This is the working surface of a bench that stands against a wall; 2,000 a year. It sits on a frame 2,830 mm long and 634 mm deep. Eleven stiffeners, 28 mm high and 80 mm wide over their two upper flanges, run front to back on the frame at 279 mm pitch and support it from below. Separate 2 mm plates will close its two ends.

It carries 7,360 N, evenly spread. Round items up to 50 mm in diameter must not roll off the back. Drawer handles stand 26 mm out from the frame's front and should be sheltered. The cabinet's back panel ends level with the frame's top. Bench limits are 3,200 mm long and 750 mm deep.

Expect oil and damp. Our press brakes fold up to 2.5 m.

Sheet steel wipes clean of oil and welds straight to the stiffeners. Between their upper faces it spans 199 mm. The load is 0.004 N/mm², so a 1 mm strip sees 0.004 x 199² / 8 = 20 Nmm, which in 2 mm sheet is 30 MPa. I choose 2 mm DC01.

One section does the rest with five bends. The front edge stands 24 mm ahead of the frame, nearly covering the handles. It drops 30 mm and returns 10 mm onto the frame, where it can be welded. At the back the sheet rises into a hollow lip 30 mm high and 22 mm wide, above the centre of a 50 mm bar, then runs down to meet the back panel at the level of the frame's top.

The length is 2,874 mm, so the end plates bring it to 2,878 mm. That is beyond the brakes, and the section never changes, so it is roll formed. Powder coat follows welding.

The model, in OpenSCAD:

```openscad
// Worktop.

$fn = 96;

TUBE_FACE = 40;
BANKS = 5;
BAY_W = 518;
FRAME_D = 634;
BANK_PITCH = BAY_W + TUBE_FACE;
FRAME_L = BANKS * BANK_PITCH + TUBE_FACE;
TOP_T = 2;
TOP_EDGE = 30;
OVERHANG = 24;
LIP_H = 30;
LIP_W = 22;    // the lip is hollow; the front edge returns onto the rail
TOP_LAP = 10;
TOP_L = FRAME_L + 2 * OVERHANG - 2 * TOP_T;
TOP_BACK = FRAME_D + TOP_T;

function unit(v) = v / norm(v);
function reversed(line) = [for (i = [len(line) - 1 : -1 : 0]) line[i]];

// Left side of a folded sheet along its middle line, then across the tip.
function side(line, t) =
    let (
        radius = 1.5 * t,
        last = len(line) - 1,
        runs = [for (i = [0 : last - 1]) unit(line[i + 1] - line[i])],
        tip = line[last],
        d = runs[last - 1],
        left = [-d.y, d.x] * t / 2
    )
    [
        for (i = [1 : last - 1])
            let (
                u = runs[i - 1],
                v = runs[i],
                centre = line[i] + (v - u) * radius,
                r = radius - cross(u, v) * t / 2
            )
            for (a = [0 : 360 / $fn : 90])
                centre + (u * sin(a) - v * cos(a)) * r,
        tip + left,
        tip - left
    ];

// Section of a folded sheet from the corners of its middle line, bent square; the inside radius is one thickness.
module folded(corners, t) {
    // up the left side of the middle line, then back down the other
    polygon(concat(side(corners, t), side(reversed(corners), t)));
}

MID = TOP_T / 2;
TOP_LINE = [
    [TOP_LAP, MID],
    [MID - OVERHANG, MID],
    [MID - OVERHANG, TOP_EDGE - MID],
    [TOP_BACK - LIP_W + MID, TOP_EDGE - MID],
    [TOP_BACK - LIP_W + MID, TOP_EDGE + LIP_H - MID],
    [TOP_BACK - MID, TOP_EDGE + LIP_H - MID],
    [TOP_BACK - MID, 0]
];

rotate([90, 0, 90])
    linear_extrude(height = TOP_L, center = true)
        folded(TOP_LINE, TOP_T);
```
